- Seals a motor's cable block to the body, to IP67.
- Datum: the frame's flat at z = 0; x runs rearward from the wire slot's centre. Sizes in mm.
- Below: a slot lining, 5.2 along x and 20.4 across, at x = 0. An earth terminal 5.5 across at x = 8.5. A 2 mm dowel at x = -10.2, standing 1.1 proud.
- Frame and housing meet at x = 4.5, where sealant fills the joint. The housing then falls away by 0.14 up to x = 15.
- Above: the block, from x = -17 to 15, with a bed 1.15 deep. The bed is 16.8 wide, with a cross arm 11.8 long at x = 0. Screw feet fill the corners.
- The block's chamber opens from x = -5.2 to 12, 11.4 wide, with an arm 5.4 x 20.9.
- Oil and water, about 100 °C; 20,000 a year.

A flat gasket can cross from frame to housing, which an O-ring in a groove could not do well. It is 1.5 mm NBR sheet, which resists oil. In the 1.15 mm bed it is squeezed by 23%. At the rear, where the housing falls away, 14% is left; that is the weakest place of the seal.

The outline is a cross, 32 mm long and 16.4 mm wide, with an arm 11.4 mm long and 26.9 mm across. It drops between the block's screw feet with 0.2 mm a side, so the feet, not the rubber, stop the screws.

One window clears the slot lining and the earth terminal together. The sealing web around it is 3 mm wide on every side but the front, where the sheet runs on under the cable's seal. There a 3 mm hole clears the dowel, which would otherwise lift the rubber.

Steel-rule dies cut outline, window and hole from sheet.

CAD program (OpenSCAD, mm):

```openscad
// Block gasket.

$fn = 96;

DOWEL_AT = 60.3;
BLOCK_AT = 70.5;
BLOCK_FRONT = -17;
BLOCK_REAR = 15;
BLOCK_NOSE_W = 15;
BLOCK_CROSS_W = 24.5;
BLOCK_CROSS_L = 9;
BLOCK_WALL = 1.8;
GASKET_T = 1.5;
GASKET_WEB = 3;
BUSH_L = 4;
STOP_L = 2.5;
STOP_PLAY = 0.4;
STOP_RIB = 1.3;

BUSH_FRONT = BLOCK_FRONT + BLOCK_WALL;
STOP_FRONT = BUSH_FRONT + BUSH_L + BLOCK_WALL;
CHAMBER_FRONT = STOP_FRONT + STOP_L + STOP_PLAY + STOP_RIB;
CHAMBER_REAR = BLOCK_REAR - GASKET_WEB;
CHAMBER_W = BLOCK_NOSE_W - 2 * BLOCK_WALL;
CHAMBER_CROSS_L = BLOCK_CROSS_L - 2 * BLOCK_WALL;
CHAMBER_CROSS_W = BLOCK_CROSS_W - 2 * BLOCK_WALL;

eps = 0.01;

// A bar from front to rear with a cross arm at x = 0, all corners rounded.
module cross_section(front, rear, width, arm_length, arm_width, radius) {
    offset(r = -radius) offset(delta = radius)    // inner corners
        offset(r = radius) offset(delta = -radius)    // outer corners
            union() {
                translate([front, -width / 2])
                    square([rear - front, width]);
                square([arm_length, arm_width], center = true);
            }
}

module gasket_outline() {
    cross_section(BLOCK_FRONT, BLOCK_REAR, CHAMBER_W - 1 + 2 * GASKET_WEB,
                  CHAMBER_CROSS_L + 2 * GASKET_WEB, CHAMBER_CROSS_W + 2 * GASKET_WEB, 0.8);
}

module gasket_window() {
    cross_section(CHAMBER_FRONT, CHAMBER_REAR, CHAMBER_W - 1,
                  CHAMBER_CROSS_L, CHAMBER_CROSS_W, 0.8);
}

module gasket() {
    difference() {
        linear_extrude(GASKET_T) gasket_outline();
        translate([0, 0, -eps])
            linear_extrude(GASKET_T + 2 * eps) gasket_window();
        // over the core's dowel
        translate([DOWEL_AT - BLOCK_AT, 0, -eps])
            cylinder(r = GASKET_WEB / 2, h = GASKET_T + 2 * eps);
    }
}

gasket();
```
